A serving robot's drive wheel runs on a 15 mm axle in two 6002 bearings (15 x 32 x 9 mm), and this part holds them on the drive unit's carrier, in line with the gearmotor to a few hundredths of a millimetre. Measured outward from the gearmotor's face, the carrier's outer face lies at 25 mm with a 42 mm bore, the bearings sit from 28 to 46 mm, a retaining ring up to 22 mm across turns with the axle just inside them, the axle's 46 mm flange begins at 51 mm, and the wheel leaves a cavity 100 mm across from 33 mm outward. The tyre, 127 mm in diameter and centred at 51 mm, brings up to 200 N upward and 140 N sideways on indoor floors that may be wet; 400 are needed a year.

The side force at the tread makes 140 N x 63.5 mm = 8.9 N m. Bearing centres only 9 mm apart turn that into about 990 N; with the overhung wheel load, the outer bearing sees some 1.4 kN. That is 5 MPa on its seat, which 6061 aluminium bears easily.

The part is round, so it is turned from bar: spigot and flange first, then nose, bore and groove from soft jaws. A 41.98 mm spigot, 3 mm long, centres it in the carrier. The bore is 31.99 mm for a press fit. A shoulder with a 27 mm hole stops the outer rings and clears the axle's ring; a circlip groove at 46 mm holds them from outside.

Four M5 screws on a 56 mm circle clamp the 68 mm flange. The nose is 42 mm across, which leaves room for their heads and a 5 mm wall round the bearings. It ends at 50 mm, 1 mm short of the turning flange.

CAD program (build123d, mm):

```python
"""Bearing housing."""

import math
from build123d import *

SIDES = (1, -1)  # both ways from the middle
CLEAR = {3: 3.4, 4: 4.5, 5: 5.5, 6: 6.6}  # clearance holes by thread
LEAD_IN = 0.5
PILOT_PLAY = 0.02  # of spigots in reamed or bored seats
BLOCK_T = 25
BLOCK_BORE = 42
HOUSING_D, HOUSING_PCD, HOUSING_SPIGOT, HOUSING_FLANGE, HOUSING_END, HOUSING_BORE = 68, 56, 3, 6, 50, 27
BEARING_OD = 32
BEARING_W = 9
BEARING_U = 28
BEARING_END = BEARING_U + 2 * BEARING_W
HOUSING_SEAT = BEARING_OD - 0.01
BORE_GROOVE = (33.7, 1.3)
SPIGOT_D = BLOCK_BORE - PILOT_PLAY


def grid(size, at=(0, 0)):
    """The corners of a hole pattern."""
    return sorted({(at[0] + a * size[0] / 2, at[1] + b * size[1] / 2) for a in SIDES for b in SIDES})


def bolt_circle(diameter):
    return grid((diameter / math.sqrt(2),) * 2)


def bores(places, diameter, length=10):
    """Round holes through a wall of the part that is being built."""
    with Locations(*places):
        Cylinder(diameter / 2, length, mode=Mode.SUBTRACT)


def turned(outline):
    """A round piece from half of its section, given as (diameter, z)."""
    with BuildPart() as piece:
        with BuildSketch(Plane.XZ):
            with BuildLine():
                Polyline([(diameter / 2, z) for diameter, z in outline], close=True)
            make_face()
        revolve(axis=Axis.Z)
    return piece.part


def rims(part, *wanted):
    """The round edges of a part that have these (diameter, z)."""
    return [edge for edge in part.edges().filter_by(GeomType.CIRCLE) if any(math.dist((2 * edge.radius, edge.arc_center.Z), rim) < 0.01 for rim in wanted)]


start, flange, groove = BLOCK_T - HOUSING_SPIGOT, BLOCK_T + HOUSING_FLANGE, BEARING_END + BORE_GROOVE[1]
outside = [(SPIGOT_D, start), (SPIGOT_D, BLOCK_T), (HOUSING_D, BLOCK_T), (HOUSING_D, flange), (BLOCK_BORE, flange), (BLOCK_BORE, HOUSING_END)]
inside = [(HOUSING_SEAT, HOUSING_END), (HOUSING_SEAT, groove), (BORE_GROOVE[0], groove), (BORE_GROOVE[0], BEARING_END), (HOUSING_SEAT, BEARING_END), (HOUSING_SEAT, BEARING_U), (HOUSING_BORE, BEARING_U), (HOUSING_BORE, start)]
with BuildPart() as housing:
    add(turned(outside + inside))
    chamfer(rims(housing, outside[0], outside[2], outside[3], outside[-1], inside[0]), LEAD_IN)
    bores([(*p, flange) for p in bolt_circle(HOUSING_PCD)], CLEAR[5], 2 * HOUSING_FLANGE)

result = housing.part
```
